- Closes the round service opening at the foot of a robot's cast lower arm. Behind it are the reducer's screws and some grease plugs, which seal by themselves.
- The opening is 204 mm across, in a flat milled rim 246 mm across.
- The rim has six M6 threads, evenly spaced on a 224 mm circle.
- Someone will lean on it: allow 300 N at the middle, with no more than 2 mm of give. Nothing stands close behind it.
- Factory air with dust and splashes; it is visible from the front.
- It comes off for service only. 3,000 a year.

This only has to keep dirt and fingers out, so it can be a flat disc. I cut it by laser from 3 mm mild steel. Resting on its screw circle, it gives about 0.4 mm at the middle under 300 N, well inside the 2 mm allowed, so it needs no pressed rib or rim.

The disc is 240 mm across. That covers the opening by 18 mm all round and stays 3 mm inside the edge of the cast rim, so a small offset doesn't leave it overhanging. The six holes are 6.6 mm for M6, with 4.7 mm of metal outside them.

There is no gasket, as the plugs behind it hold the grease themselves. The blank is tumbled to take off the laser's burr, which would otherwise show through at the edges, and then powder coated against splashes.

CAD program (CadQuery, mm):

```python
"""Shoulder cover."""

import cadquery as cq

CLEARANCE = {4: 4.5, 5: 5.5, 6: 6.6, 8: 9, 10: 11, 12: 13.5, 16: 17.5}
COVER_T = 3

mouth = 204
size = 6

cover = (
    cq.Workplane("XY")
    .circle((mouth + 36) / 2)
    .extrude(COVER_T)
)

screw_holes = (
    cq.Workplane("XY")
    .polarArray((mouth + 20) / 2, 0, 360, 6)
    .circle(CLEARANCE[size] / 2)
    .extrude(COVER_T)
)

result = cover.cut(screw_holes)
```
